This part takes the drive from a motor's pinion up to the rotor hub of a toy quadcopter; heights are from the arm's top face, on the rotor axis. The pinion (8 teeth, module 0.3, 20 degrees, shift +0.5, tip diameter 3.24 mm) stands 6.0 mm away with its teeth from -3.2 to -1.15 mm, in a pocket of its own that opens into the gear's chamber; this is 12.4 mm across, and its bush flange, 4.0 mm wide, has its face at -2.65 mm. A knurled 1.5 mm steel shaft comes up from below and ends at 1.4 mm, and a cap with a 5.0 mm hole lies overhead between 3.8 and 5.0 mm. The lower hub plate rests at 6.2 mm, is 1.3 mm thick and has a 3.52 mm hole with flats 2.92 mm apart; a 1.4 x 5 mm screw, its head seated at 8.5 mm, clamps the hub. Torque is 2.4 mN m running and 9.0 mN m stalled, for 800,000 pieces a year.

Gear and post are one acetal moulding, so the torque meets no joint before the hub's flats. The 32 teeth have a shift of -0.5 to match the pinion, and are 0.06 mm thinner for backlash. They are 1.5 mm long and, at rest, lie within the pinion's length.

A shallow recess of 4.4 mm underneath receives the bush's flange. The shaft's bore is 1.42 mm, 0.08 mm tight on the knurl, and 4.0 mm deep. Its floor stops the shaft as it is pressed home, which sets the rotor's end play without a gauge.

The post is 4.2 mm across, so it clears the cap's hole by about 0.4 mm all round, and its shoulder carries the hub plate. Above that, two flats 2.8 mm apart turn the hub. The post ends at 7.0 mm, 0.5 mm short of the upper plate, to leave room for the gate's stub. The screw forms its thread in a 1.1 mm hole.

The part in FreeCAD (millimetres):

```python
"""Main gear. Heights from the arm's top."""

import math

import FreeCAD as App
import Part
from FreeCAD import Vector

RIB_DRAFT = 0.8
SMALL_SCREW = dict(d=1.4, length=5, head=2.7, high=1.16, pilot=1.1, clear=1.6, sunk=3.0)
POD_DEPTH = 11.5
CHAMBER_DEPTH = 2.95
MODULE, PRESSURE_ANGLE, BACKLASH = 0.3, 20, 0.06  # the backlash comes off the main gear's teeth
PINION_TEETH, GEAR_TEETH, SHIFT = 8, 32, 0.5
PINION_TIP_D, GEAR_TIP_D = 3.24, 9.96  # contact ratio 1.3; 1.1 with all bearing play taken up and the centres moulded 0.05 wide
CENTRES = MODULE * (PINION_TEETH + GEAR_TEETH) / 2
GEAR_Z, GEAR_FACE = -2.75, 1.5
BUSH_FLANGE_D = 4.0
BUSH_FLANGE_T = 0.3
SHAFT_D = 1.5
SHAFT_L = 13.5
END_FLOAT = 0.35  # left when the shaft is pressed home on the floor of the gear's bore
THRUST_Z = -CHAMBER_DEPTH + BUSH_FLANGE_T + 0.05
SHAFT_Z = THRUST_Z - END_FLOAT - (POD_DEPTH - CHAMBER_DEPTH) - 2 * BUSH_FLANGE_T
POST_D, POST_KEY_D, POST_FLATS = 4.2, 3.4, 2.8
GATE_ROOM = 0.5  # the post ends so far under the upper hub, for the vestige of its gate
KNURL_PRESS = 0.08
HUB_LOW_Z = 6.2
HUB_GAP_Z = 7.5
HUB_WEB = 1.0


def tan(degrees):
    return math.tan(math.radians(degrees))


def polar(radius, degrees, z=0):
    return Vector(radius * math.cos(math.radians(degrees)), radius * math.sin(math.radians(degrees)), z)


def boss(x, y, d, root_z, tip_z, draft=RIB_DRAFT):
    """A round boss, or the pin that cores a hole: d across at its tip."""
    high = abs(tip_z - root_z)
    return Part.makeCone(d / 2 + high * tan(draft), d / 2, high, Vector(x, y, root_z), Vector(0, 0, tip_z - root_z))


def bore(x, y, d, mouth_z, end_z, lead=0.2, draft=0.0):
    """A hole with a lead-in at its mouth: d across half way down."""
    way, taper = math.copysign(1, end_z - mouth_z), abs(end_z - mouth_z) / 2 * tan(draft)
    points = [(0, mouth_z - way * 0.05), (d / 2 + taper + lead + 0.05, mouth_z - way * 0.05), (d / 2 + taper, mouth_z + way * lead), (d / 2 - taper, end_z), (0, end_z)]
    profile = Part.makePolygon([Vector(x + r, y, z) for r, z in points + points[:1]])
    return Part.Face(profile).revolve(Vector(x, y, 0), Vector(0, 0, 1), 360)


def pilot(x, y, size, mouth_z, end_z, draft=RIB_DRAFT):
    """The cored hole that a screw of that size forms its thread in."""
    return bore(x, y, size["pilot"], mouth_z, end_z, 0.15, draft)


def spline(points):
    curve = Part.BSplineCurve()
    curve.interpolate(points)
    return curve.toShape()


def teeth(count, shift, tip_d, mate_tip_d, backlash=0.0):
    """The face of an involute gear with a tooth on +x. Its roots clear its mate's tips by a quarter of the module."""
    pitch, alpha = MODULE * count / 2, math.radians(PRESSURE_ANGLE)
    base, root, tip = pitch * math.cos(alpha), CENTRES - mate_tip_d / 2 - MODULE / 4, tip_d / 2
    thick = MODULE * (math.pi / 2 + 2 * shift * math.tan(alpha)) - backlash

    def half_angle(r):
        roll = math.acos(base / max(r, base))
        return math.degrees(thick / 2 / pitch + math.tan(alpha) - alpha - math.tan(roll) + roll)

    radii, edges = [base + (tip - base) * f for f in (0, 0.15, 0.5, 1)], []
    for k in range(count):
        at = 360 * k / count
        up, down = ([polar(r, at + way * half_angle(r)) for r in radii] for way in (-1, 1))
        foot, heel, following = (polar(root, angle) for angle in (at - half_angle(base), at + half_angle(base), at + 360 / count - half_angle(base)))
        edges += [Part.makeLine(foot, up[0]), spline(up), Part.makeLine(up[-1], down[-1]),
                  spline(down[::-1]), Part.makeLine(down[0], heel), Part.makeLine(heel, following)]
    return Part.Face(Part.Wire(edges))


def post_key(z, high):
    """The two flats by which the gear's post turns the hub."""
    key = Part.makeCylinder(POST_KEY_D / 2, high, Vector(0, 0, z))
    return key.common(Part.makeBox(POST_FLATS, POST_D, high, Vector(-POST_FLATS / 2, -POST_D / 2, z)))


top = HUB_GAP_Z - GATE_ROOM
profile = teeth(GEAR_TEETH, -SHIFT, GEAR_TIP_D, PINION_TIP_D, BACKLASH).translated(Vector(0, 0, GEAR_Z))
gear = profile.extrude(Vector(0, 0, GEAR_FACE))
gear = gear.fuse(boss(0, 0, POST_D, GEAR_Z + 1, HUB_LOW_Z))
gear = gear.cut(boss(0, 0, BUSH_FLANGE_D + 0.4, GEAR_Z - 1, THRUST_Z))
gear = gear.fuse(post_key(HUB_LOW_Z, top - HUB_LOW_Z)).removeSplitter()
gear = gear.cut(bore(0, 0, SHAFT_D - KNURL_PRESS, THRUST_Z, SHAFT_Z + SHAFT_L))
gear = gear.cut(pilot(0, 0, SMALL_SCREW, top, HUB_GAP_Z + HUB_WEB - SMALL_SCREW["length"] - 0.7))
for k in range(5):
    gear = gear.cut(Part.makeCylinder(0.55, GEAR_FACE, polar(3.0, 72 * k, GEAR_Z)))

result = gear
Part.show(result)
```
